Twelve power transistors of a two-motor controller need a common cooler and mount on a robot's 15 mm pine deck. From the controller's middle they sit in two rows, 59 mm ahead and behind, at 6, 18 and 30 mm to each side. Their tabs are live: each lies on a 0.3 mm insulating pad, is 1.3 mm thick, and is held by an M3 x 6 screw through a bush with a 1.2 mm flange. Wooden blocks leave 104 mm of width, and there is room for 76 mm ahead and 96 behind. The controller takes 23.4 mm of the 36 mm between the deck and a computer above. Phase currents reach 15 A in short bursts; ten are wanted a year.

A flat aluminium plate does all of this, so I laser-cut it from 4 mm 6061-T6, then drill, tap and countersink it in a jig. At 90 x 140 mm it fits between the blocks with 7 mm to spare on each side. It weighs about 136 g, so it soaks up some 120 J per kelvin when the motors pull hard for a moment.

Pad, tab and bush take 2.8 mm of each 6 mm screw. That leaves 3.2 mm in the thread, a full diameter, and the screw's tip stays inside the plate and off the wood.

Four countersunk holes for wood screws sit near the corners, 40 mm to the side and 63 mm fore and aft, beyond the ends of the transistor rows. Their heads lie flush, about 2 mm clear of the nearest live tab.

CAD program (OpenSCAD, mm):

```openscad
// Heat plate.

$fn = 96;

eps = 0.01;

SIDES = [-1, 1];
CLEAR_M3 = 3.4;
SEAT_R = 4;
HEAT_PLATE = [90, 140];
HEAT_PLATE_T = 4;
HEAT_PLATE_SCREWS = [for (a = SIDES, b = SIDES) [a * 40, b * 63]];
TRANSISTOR_X = [-30 : 12 : 30];
TRANSISTOR_Y = 59;
TRANSISTORS = [for (s = SIDES, x = TRANSISTOR_X) [x, s * TRANSISTOR_Y]];

module pad(size, r, h) {
    linear_extrude(h)
        offset(r)
            square([size[0] - 2 * r, size[1] - 2 * r], center = true);
}

module through_holes(points, d, h) {
    for (p = points)
        translate([p[0], p[1], -eps])
            cylinder(h = h + 2 * eps, d = d);
}

// 90 degree countersinks, open at the top and the bottom
module sunk_holes(points, top, depth, d = CLEAR_M3, head = 6.2) {
    for (p = points)
        translate([p[0], p[1], top])
            rotate_extrude()
                polygon([
                    [0, -depth - eps],
                    [d / 2, -depth - eps],
                    [d / 2, -(head - d) / 2],
                    [head / 2 + eps, eps],
                    [0, eps]
                ]);
}

WOOD_SINK = 6.2;  // 3 mm wood screw

difference() {
    pad(HEAT_PLATE, SEAT_R, HEAT_PLATE_T);
    through_holes(TRANSISTORS, 3, HEAT_PLATE_T);  // M3
    sunk_holes(HEAT_PLATE_SCREWS, HEAT_PLATE_T, HEAT_PLATE_T, head = WOOD_SINK);
}
```
